A stretched rubber strap keeps the slip-on sole of a child's running foot from sliding toward the toe, and this part is what it hooks on. It sits on the flat upper face of the carbon blade's shank, 42 mm long and about 53 wide, which must not be drilled and which bends with every stride. The strap is 2.5 mm thick and lies on that face; its crosspiece pulls down the shank with about 30 N, from 33 mm above the shank's lower end. An adult stretches it over by hand with some 45 N, and it must not lift off while running. Expect sun, rain and knocks. Yearly need: 1,000.

The blade must not be drilled, so the cleat is a bonded hook. It is a shield 25 mm wide that narrows to a nose pointing up the shank. The lower 2.5 mm, the strap's own thickness, ends in a blunter nose of 9 mm radius at the 33 mm mark. The upper part has a 5 mm nose radius and overhangs the lower by about 4 mm, which keeps the strap down.

The top rises to a ridge and falls from there to the nose, so the strap can be drawn up the shank over it and drops in behind the nose. The top's edges are rounded 0.8 mm; the nose's lower edge stays square.

ASA stands sunlight, and injection moulding forms the overhang with a parting line under the nose. The bonded side is hollowed 2 mm deep inside a 3 mm rim, which thins the thickest section. The rim still offers roughly 240 mm², so 45 N gives only about 0.2 MPa in the adhesive. That adhesive is an elastic polyurethane, because the shank bends under the stiff cleat with every stride.

CAD program (CadQuery, mm):

```python
"""Cleat."""

import math
import cadquery as cq

CLEAT_FROM, CLEAT_L, CLEAT_W, CLEAT_H = 5, 35.5, 25, 6
CLEAT_NOSE_R, CLEAT_HEEL_R = 5, 5
CLEAT_SIDE_R, CLEAT_END_R = 50, 40
CLEAT_RIDGE, CLEAT_FACET_R = 23, 14  # a round facet ends in a ridge, from which the face falls to the nose
CLEAT_FACET_TILT, CLEAT_FALL, CLEAT_RIDGE_R = 6, 14, 2
CLEAT_EDGE = 0.8
CLEAT_WAIST_R = 9  # so that the nose overhangs the strap
CLEAT_RIM, CLEAT_HOLLOW = 3, 2
STRAP_T = 2.5


def tan(degrees):
    return math.tan(math.radians(degrees))


def cleat_plan(nose_r):
    """The shield's outline, three arcs with round corners; a blunter nose gives its waist."""
    nose, left, right = (CLEAT_FROM + CLEAT_L, 0), (CLEAT_FROM, CLEAT_W / 2), (CLEAT_FROM, -CLEAT_W / 2)
    outline = (
        cq.Workplane("XY")
        .moveTo(*left)
        .radiusArc(nose, CLEAT_SIDE_R)
        .radiusArc(right, CLEAT_SIDE_R)
        .radiusArc(left, CLEAT_END_R)
        .close()
    )
    return (
        cq.Sketch()
        .face(outline.val())
        .vertices(">X").fillet(nose_r)
        .reset()
        .vertices("<X").fillet(CLEAT_HEEL_R)
        .reset()
    )


# Bonded to the shank in a jig, with elastic polyurethane; the strap's crosspiece hooks under its nose, which overhangs by 4
crown = (
    cq.Workplane("XZ")
    .polyline([
        (0, 0),
        (-CLEAT_FACET_R, 0),
        (-CLEAT_FACET_R - 2 * CLEAT_H / tan(CLEAT_FALL), -2 * CLEAT_H),
        (0, -2 * CLEAT_H),
    ])
    .close()
    .revolve(360, (0, 0), (0, 1))
    .faces(">Z").edges().fillet(CLEAT_RIDGE_R)
    .translate((-CLEAT_FACET_R, 0, 0))
    .rotate((0, 0, 0), (0, 1, 0), -CLEAT_FACET_TILT)
    .translate((CLEAT_RIDGE, 0, CLEAT_H))
)
cleat = (
    cq.Workplane("XY", origin=(0, 0, STRAP_T))
    .placeSketch(cleat_plan(CLEAT_NOSE_R))
    .extrude(CLEAT_H)
    .intersect(crown)
    .edges().filter(lambda e: e.geomType() not in ("CIRCLE", "LINE"))
    .fillet(CLEAT_EDGE)
)
waist = cq.Workplane("XY").placeSketch(cleat_plan(CLEAT_WAIST_R)).extrude(STRAP_T)
hollow = (  # cored out from the bonded side
    waist.faces("<Z").wires().toPending()
    .offset2D(-CLEAT_RIM)
    .extrude(CLEAT_HOLLOW, combine=False)
    .faces(">Z").edges().fillet(CLEAT_EDGE)
)

result = cleat.union(waist).cut(hollow)
```
